The motor turns this gear and shaft at up to 3,400 rpm and 0.8 N m to pump oil at up to 62 bar. It meshes at 13.6 mm centres with a gear of 13 teeth, module 1, 20° pressure angle and +0.3 profile shift, in a pocket 15.65 mm across and 7.020 ±0.011 mm deep; 6 mm bushes, 8 mm long in 8 mm bores, start 0.5 mm outside the pocket on both sides. Measured back from the pocket's open face, a lip seal for a 6 mm shaft sits at 41.5 to 46.5 mm, and a coupling slot 3.1 mm wide runs from 49.5 to 54.2 mm; the shaft is pushed through the seal from the pocket's side, reservoir oil stands behind the rear bush, and 1,000 are made a year without pairing to pockets.

At 62 bar, oil escapes past the gear's sides, so they are ground 7.000 mm apart, each within ±0.004 mm, which leaves 0.02 mm of play in a pocket of nominal depth. The thickest gear, 7.008 mm, still has 0.001 mm in the shallowest pocket, 7.009 mm, so none needs pairing. The thinnest has 0.039 mm in the deepest, and since the leak grows with the cube of the play, about seven times the nominal leak past its sides. Gear and shaft are one piece of 16MnCr5: turned, hobbed, case-hardened and ground.

The 13 teeth match the mate, with a 15.6 mm tip diameter. The journals are 5.96 mm. That leaves 1.35 mm of sealing face between the bush's mouth at 4.2 mm radius and the tooth roots at 5.55 mm.

The shaft ends in a tang 3 mm thick on a 5 mm diameter. It passes inside the seal's lip, and a 20° cone then opens the lip onto the journal. At 0.8 N m the tang sees about 85 MPa in torsion. Its end stops 0.2 mm short of the slot's floor.

Oil that leaks past the front journal would push the gear backward. A 2.5 mm hole along the shaft, with a 1.5 mm outlet behind the rear bush, drains it to the reservoir.

The model, in FreeCAD:

```python
"""Drive gear. z runs forward along the shaft from the gear's rear side: the pocket's open face is at z = 7.01, and the tang at the -z end.
PUMP_X and COUPLING_X are places along the assembled pump, of that open face and of the coupling's rear end."""

import math
import FreeCAD as App
import Part
from FreeCAD import Vector

PLAY = 0.04
DRILL_POINT, LEAD, ROOT_R = 140, 0.4, 0.5
SEAL_LEAD = 20  # the slope of a cone that a seal is pushed over
END_FLOAT = 0.2
PUMP_X = -33.5
MODULE = 1
TEETH = 13
SHIFT = 0.3
PRESSURE_ANGLE = 20
GEAR_W = 7
GEAR_D = MODULE * (TEETH + 2 + 2 * SHIFT)
SIDE_PLAY = 0.02
JOURNAL_D = 6
JOURNAL_L = 8
GEAR_BUSH_L = 8
DRAIN_D = 2.5
DRAIN_OUTLET_D = 1.5
COUPLING_X = -95
COUPLING_L = 12
SLOT_DEEP = 4.7
TANG_D, TANG_T, TANG_L = 5, 3, 5  # the tang passes inside the shaft seal's lip
GEAR_X = PUMP_X - SIDE_PLAY / 2 - GEAR_W
SHAFT_L = GEAR_X - (COUPLING_X + COUPLING_L - SLOT_DEEP + END_FLOAT)
DRAIN_AT = GEAR_BUSH_L + 3


def cone_length(wide, narrow, slope=SEAL_LEAD):
    return round((wide - narrow) / 2 / math.tan(math.radians(slope)), 2)


def point_length(d):
    return d / 2 / math.tan(math.radians(DRILL_POINT / 2))


def turn(points):
    """Revolves an outline of (radius, z) points, closed along the z axis."""
    ends = [(0, z) for r, z in (points[-1], points[0]) if r]
    outline = [Vector(0, r, z) for r, z in [*points, *ends]]
    face = Part.Face(Part.makePolygon([*outline, outline[0]]))
    return face.revolve(Vector(0, 0, 0), Vector(0, 0, 1), 360)


def drilled(spot, normal, d, depth):
    """A drilled hole with its point, sunk from spot into the face with that normal."""
    hole = Part.makeCylinder(d / 2, depth, spot, -normal)
    point = Part.makeCone(d / 2, 0, point_length(d), spot - normal * depth, -normal)
    return hole.fuse(point)


def gear_outline():
    """Involute teeth, one of them on +x."""
    angle = math.radians(PRESSURE_ANGLE)
    pitch_r, root_r = MODULE * TEETH / 2, MODULE * (TEETH / 2 - 1.25 + SHIFT)
    base_r = pitch_r * math.cos(angle)
    half = (math.pi / 2 + 2 * SHIFT * math.tan(angle)) / TEETH + math.tan(angle) - angle
    radii = [base_r + (GEAR_D / 2 - base_r) * k / 5 for k in range(6)]
    flank = [(r, half - math.tan(math.acos(base_r / r)) + math.acos(base_r / r)) for r in radii]
    step, foot = 2 * math.pi / TEETH, half + 0.04

    def spline(points):
        curve = Part.BSplineCurve()
        curve.interpolate(points)
        return curve

    edges = []
    for k in range(TEETH):
        def at(r, a):
            return Vector(r * math.cos(k * step + a), r * math.sin(k * step + a), 0)

        curves = [
            Part.LineSegment(at(root_r, -foot), at(base_r, -half)),
            spline([at(r, -a) for r, a in flank]),
            Part.Arc(at(radii[-1], -flank[-1][1]), at(radii[-1], 0), at(*flank[-1])),
            spline([at(r, a) for r, a in flank[::-1]]),
            Part.LineSegment(at(base_r, half), at(root_r, foot)),
            Part.Arc(at(root_r, foot), at(root_r, step / 2), at(root_r, step - foot)),
        ]
        edges += [curve.toShape() for curve in curves]
    return Part.Face(Part.Wire(edges))


JOURNAL_R, TANG_END_L = (JOURNAL_D - PLAY) / 2, TANG_L + 0.5
FRONT_JOURNAL = [(JOURNAL_R, GEAR_W + JOURNAL_L - LEAD), (JOURNAL_R - LEAD, GEAR_W + JOURNAL_L)]
DRIVE_JOURNALS = [(TANG_D / 2 - LEAD, -SHAFT_L), (TANG_D / 2, LEAD - SHAFT_L), (TANG_D / 2, TANG_END_L - SHAFT_L),
                  (JOURNAL_R, TANG_END_L + cone_length(JOURNAL_D, TANG_D) - SHAFT_L), *FRONT_JOURNAL]
JOURNAL_END = Vector(0, 0, GEAR_W + JOURNAL_L)


def cut_flats(part, across, z0, z1, root, size=40):
    """Two flats that face y."""
    for y in (across / 2, -across / 2 - size):
        block = Part.makeBox(2 * size, size, z1 - z0, Vector(-size, y, z0))
        block = block.makeFillet(root, [e for e in block.Edges if abs(e.Length - 2 * size) < 1e-3])
        part = part.cut(block)
    return part


def round_roots(part, d, heights, r):
    """Rounds the circular inside corners of diameter d."""
    circles = [e for e in part.Edges if isinstance(e.Curve, Part.Circle)]
    return part.makeFillet(r, [e for e in circles if abs(2 * e.Curve.Radius - d) < 1e-3
                               and any(abs(e.Curve.Center.z - z) < 1e-3 for z in heights)])


def build_gear(journals):
    gear = gear_outline().extrude(Vector(0, 0, GEAR_W))
    gear = gear.fuse(turn(journals)).removeSplitter()
    return round_roots(gear, 2 * JOURNAL_R, (0, GEAR_W), ROOT_R)


gear = build_gear(DRIVE_JOURNALS)
gear = cut_flats(gear, TANG_T, -SHAFT_L - 1, TANG_L - SHAFT_L, ROOT_R)

journal_drain = drilled(JOURNAL_END, Vector(0, 0, 1), DRAIN_D, GEAR_W + JOURNAL_L + DRAIN_AT + 1)
drain_outlet = drilled(Vector(JOURNAL_D / 2, 0, -DRAIN_AT), Vector(1, 0, 0), DRAIN_OUTLET_D, JOURNAL_D / 2)
gear = gear.cut(journal_drain).cut(drain_outlet)

result = gear.removeSplitter()
Part.show(result)
```
